- Keeps the outer folds of a pleated oil filter pack evenly spaced, so that they don't bunch up under flow.
- The pack is 149 mm over 132 folds, about 3.5 mm apart.
- Datum: the epoxy surface at the pack's lower end. A second epoxy surface lies 824 mm above it.
- At each end a metal rim of 151 mm inside diameter overlaps this height, by 1 mm at the bottom and 2 mm at the top.
- All the oil, 200 l/min, enters from outside and must reach the folds freely.
- Hot-melt glue has to soak through the part to reach the folds.
- Gear oil, -20 to +90 °C. 1,500 packs a year.

A closed sleeve would hold the folds but sit in the way of the oil. A band wound as an open helix holds every fold at each turn and leaves a free gap between turns.

I slit polyester fleece to 32 mm and wind it at 46.2 mm pitch. The gap is 14.2 mm, so no fold is unsupported for longer than that. About 31% of the surface stays open, some 0.12 m², and 200 l/min enters at roughly 30 mm/s. From the gaps, oil runs along the pleats under the band.

The fleece is 0.5 mm thick and porous, so glue can soak through. It brings the pack to 150 mm, which leaves 0.5 mm a side inside the rims. The helix is cut level at both ends, so it fills the 824 mm from one epoxy surface to the other.

The model, in build123d:

```python
"""Wrap."""

from math import ceil
from build123d import *

CAP_D = 155
COLLAR_H = 21
JOINT_Z = 852  # top of the collar, the metal part with the upper rim, from the filter's underside, 9 mm below the datum
FLOOR = 3
CHANNEL_H = 8
MAIN_D = 149
POT_H = 6
WRAP_PITCH = 46.2
WRAP_W = 32
WRAP_T = 0.5
COLLAR_Z = JOINT_Z - COLLAR_H
MAIN_TUBE_H = COLLAR_Z + CHANNEL_H - FLOOR
WRAP_H = MAIN_TUBE_H - 2 * POT_H
UP = (Align.CENTER, Align.CENTER, Align.MIN)


def coiled(section, r, turns):
    """Right-handed; its middle line leaves z = 0 at +x."""
    with BuildPart() as coil:
        for k in range(ceil(turns)):
            path = Edge.make_helix(WRAP_PITCH, WRAP_PITCH * min(1, turns - k), r, center=(0, 0, k * WRAP_PITCH))
            with BuildSketch(Plane.XZ), Locations((r, k * WRAP_PITCH)):
                add(section)
            sweep(path=path, is_frenet=True)
    return coil.part


coil = coiled(Rectangle(WRAP_T, WRAP_W), (MAIN_D + WRAP_T) / 2, ceil(WRAP_H / WRAP_PITCH) + 2)
with BuildPart() as wrap:
    with Locations((0, 0, -WRAP_PITCH)):
        add(coil)
    Box(CAP_D, CAP_D, WRAP_H, align=UP, mode=Mode.INTERSECT)

result = wrap.part
```
